Four fields of LEDs in a floodlight have to become one wide, even beam of roughly 60 to 100 degrees. Datum: centre of the LED board's front face, in mm.

- Fields centred at (±34.2, ±27.7), each 5 x 5 LEDs at 6.5 x 4.9 pitch.
- The board carries live copper, screw heads 5.6 across and 2.4 high at x ±34.2, y 0 and ±47.5, and a terminal 10 high at (0, -40).
- The front pane's back is 28.9 ahead. It has a clear window of 66.4 x 53.4 over each field.
- Two posts with M3 holes at (±68.5, 0), tops 11 ahead of the board. The screws are 8 long, with 5.6 heads.
- Room: 155 wide, 120 high.
- It carries only its own weight, in a warm, sealed housing.
- 60,000 lamps a year, one in each.

One moulding with four cups keeps the fields aligned and needs two screws. It is PC-ABS, 1.6 mm thick, with the mirror faces metallised after moulding.

Each cup opens from 38 x 28.4 above a short collar to 62.4 x 48.6 at the mouth, inside its window. Direct light from a field's centre is cut at 48 degrees sideways and 41 up and down. The walls carry flutes at 2 mm pitch, 0.3 deep, to blur the images of single LEDs. They run from throat to mouth, so the core pulls straight out.

The metal film conducts, so the collars stop 0.8 mm short of the board. The front flange, 150 x 112, stays 0.9 behind the pane.

The posts end well below the flange. Two wells, 7.6 across, reach down to them and sink the screw heads. Roots behind the flange have a 0.8 radius.

CAD program (FreeCAD, mm):

```python
"""Reflector. The origin is the centre of the flange's front face, 28 mm ahead of the brief's datum; z points to the pane.

FLOOR, FLANGE_FRONT and WELL_FOOT are depths behind the face of the lamp's rim, which lies 33 mm ahead of that datum.
"""

import math

import FreeCAD as App
import Part
from FreeCAD import Vector

WIDTH = 192
FLOOR = 34
DRAFT = 1.5
CUP_PITCH = (68.4, 55.4)
MOUTH, THROAT, COLLAR = (62.4, 48.6), (38, 28.4), 3
BOWL_R, BOWL_BULGE, BOWL_STEPS, BOWL_FACETS = (19.5, 35.5), 0.3, 10, 64
FLUTE_PITCH, FLUTE_R, FLUTE_RISE = 2, 1.8, 0.3
FLUTES = 29
SHELL, FLANGE, FLANGE_FRONT = 1.6, (150, 112), 5
WELL_X, WELL_D, WELL_FOOT = 68.5, 7.6, 22
LED_BOARD_T = 1
COLLAR_GAP = 0.8  # keeps the conducting mirror off the board
CUP_DEPTH = FLOOR - LED_BOARD_T - COLLAR_GAP - FLANGE_FRONT
CUPS = [Vector(x * CUP_PITCH[0] / 2, y * CUP_PITCH[1] / 2, -CUP_DEPTH) for x in (-1, 1) for y in (-1, 1)]
WELLS = [Vector(-WELL_X, 0, 0), Vector(WELL_X, 0, 0)]
ORIGIN, X_AXIS, Z_AXIS = Vector(0, 0, 0), Vector(1, 0, 0), Vector(0, 0, 1)


def inset(length):
    """How far a drafted side leans in over this length."""
    return length * math.tan(math.radians(DRAFT))


def rounded(width, height, radius, length):
    """A block with rounded corners that stands on the xy plane and narrows upward."""
    lean = inset(length)
    x, y = width / 2 - radius, height / 2 - radius
    across = Part.makePolygon([
        Vector(-width / 2, -y, 0),
        Vector(width / 2, -y, 0),
        Vector(width / 2 - lean, -y, length),
        Vector(lean - width / 2, -y, length),
        Vector(-width / 2, -y, 0),
    ])
    along = Part.makePolygon([
        Vector(-x, -height / 2, 0),
        Vector(-x, height / 2, 0),
        Vector(-x, height / 2 - lean, length),
        Vector(-x, lean - height / 2, length),
        Vector(-x, -height / 2, 0),
    ])
    block = Part.Face(across).extrude(Vector(0, 2 * y, 0))
    others = [Part.Face(along).extrude(Vector(2 * x, 0, 0))]
    for i, centre in enumerate([(x, y), (-x, y), (-x, -y), (x, -y)]):
        corner = Part.makeCone(radius, radius - lean, length, ORIGIN, Z_AXIS, 90)
        others.append(corner.rotated(ORIGIN, Z_AXIS, 90 * i).translated(Vector(*centre, 0)))
    return block.multiFuse(others).removeSplitter()


def well_cones(radius, depth):
    """Round plugs at both wells that narrow toward the back."""
    return [Part.makeCone(radius, radius - inset(depth), depth, well, Vector(0, 0, -1)) for well in WELLS]


def roots(part, depth):
    """The edges round all that stands on the face whose centre is nearest to the z axis at this depth."""
    point = Vector(0, 0, -depth)
    flat = min(part.Faces, key=lambda face: face.CenterOfMass.distanceToPoint(point))
    outer = flat.OuterWire
    return [edge for wire in flat.Wires if not wire.isSame(outer) for edge in wire.Edges]


def bowl_radius(t):
    """From the top of the collar, t = 0, to the mouth, t = 1."""
    return BOWL_R[0] + (BOWL_R[1] - BOWL_R[0]) * (t + BOWL_BULGE * t * (1 - t))


def facet_ring(r, z):
    angles = [2 * math.pi * i / BOWL_FACETS for i in range(BOWL_FACETS)]
    points = [Vector(r * math.cos(a), r * math.sin(a), z) for a in angles]
    return Part.Wire([Part.LineSegment(a, b).toShape() for a, b in zip(points, points[1:] + points[:1])])


def fluted_wall():
    """All that lies outside a wall, with a row of round flutes along its edge."""
    edge = FLUTE_R - FLUTE_RISE
    cusp = edge - math.sqrt(FLUTE_R**2 - (FLUTE_PITCH / 2) ** 2)
    last = FLUTE_PITCH * (FLUTES - 1) / 2
    first_point = Vector(-last - FLUTE_R, edge, 0)
    start = first_point
    profile = []
    for i in range(FLUTES):
        x = FLUTE_PITCH * i - last
        end = Vector(x + FLUTE_PITCH / 2, cusp, 0) if i < FLUTES - 1 else Vector(last + FLUTE_R, edge, 0)
        profile.append(Part.Arc(start, Vector(x, -FLUTE_RISE, 0), end).toShape())
        start = end
    outline = Part.makePolygon([
        start,
        Vector(WIDTH / 2, edge, 0),
        Vector(WIDTH / 2, edge + MOUTH[0], 0),
        Vector(-WIDTH / 2, edge + MOUTH[0], 0),
        Vector(-WIDTH / 2, edge, 0),
        first_point,
    ])
    return Part.Face(Part.Wire(profile + outline.Edges)).extrude(Vector(0, 0, 2 * CUP_DEPTH))


def cup_body(grow=0):
    """A bowl cut by four sloping walls, on a collar: the mirror faces, or with grow their smooth outside."""
    rise = CUP_DEPTH - COLLAR  # the fluted walls run straight from collar to mouth
    rows = [(bowl_radius(i / BOWL_STEPS) + grow, COLLAR + rise * i / BOWL_STEPS) for i in range(BOWL_STEPS + 1)]
    if grow:
        foot, middle, rim = [Vector(r, 0, z) for r, z in (rows[0], rows[BOWL_STEPS // 2], rows[-1])]
        curve = Part.Arc(foot, middle, rim).toShape()
        rest = Part.makePolygon([rim, Vector(0, 0, CUP_DEPTH), Vector(0, 0, COLLAR), foot])
        cup = Part.Face(Part.Wire([curve] + rest.Edges)).revolve(ORIGIN, Z_AXIS, 360)
    else:
        risers = [(0.7 * r0 + 0.3 * r1, 0.4 * z0 + 0.6 * z1) for (r0, z0), (r1, z1) in zip(rows, rows[1:])]
        rings = [facet_ring(r, z) for r, z in sorted(rows + risers)]
        cup = Part.makeLoft(rings, True, True)
    for side in range(4):
        throat, mouth = THROAT[side % 2] / 2, MOUTH[side % 2] / 2
        slope = Vector(mouth - throat, 0, rise).normalize()
        across = Vector(0, -1, 0)
        if grow:
            wall = Part.makeBox(WIDTH, MOUTH[0], 2 * CUP_DEPTH, Vector(-WIDTH / 2, 0, 0))
        else:
            wall = fluted_wall()
        wall.Placement = App.Placement(
            Vector(throat + grow, 0, COLLAR) - slope * COLLAR,
            App.Rotation(across, slope.cross(across), slope, "ZXY"),
        )
        cup = cup.cut(wall.rotated(ORIGIN, Z_AXIS, 90 * side))
    collar = rounded(THROAT[0] + 2 * grow + 0.3, THROAT[1] + 2 * grow + 0.3, 4 + grow, 4 * COLLAR)
    collar = collar.rotated(ORIGIN, X_AXIS, 180).translated(Vector(0, 0, 4 * COLLAR))
    return cup.fuse(collar)


def reflector_hollows():
    """The four cups and the two screw wells, open to the front."""
    cup = cup_body()
    hollows = well_cones(WELL_D / 2, WELL_FOOT - FLANGE_FRONT - SHELL)
    screws = [Part.makeCylinder(1.7, SHELL, well + Vector(0, 0, FLANGE_FRONT - WELL_FOOT)) for well in WELLS]
    cups = [cup.translated(place) for place in CUPS]
    return hollows[0].multiFuse(hollows[1:] + screws + cups)


def reflector_outside():
    cup = cup_body(SHELL)
    flange = rounded(*FLANGE, 4, SHELL).translated(Vector(0, 0, -SHELL))
    cups = [cup.translated(place) for place in CUPS]
    wells = well_cones(WELL_D / 2 + SHELL, WELL_FOOT - FLANGE_FRONT)
    outside = flange.multiFuse(cups + wells).removeSplitter()
    return outside.makeFillet(SHELL / 2, roots(outside, SHELL))  # behind the flange


result = reflector_outside().cut(reflector_hollows())
Part.show(result)
```
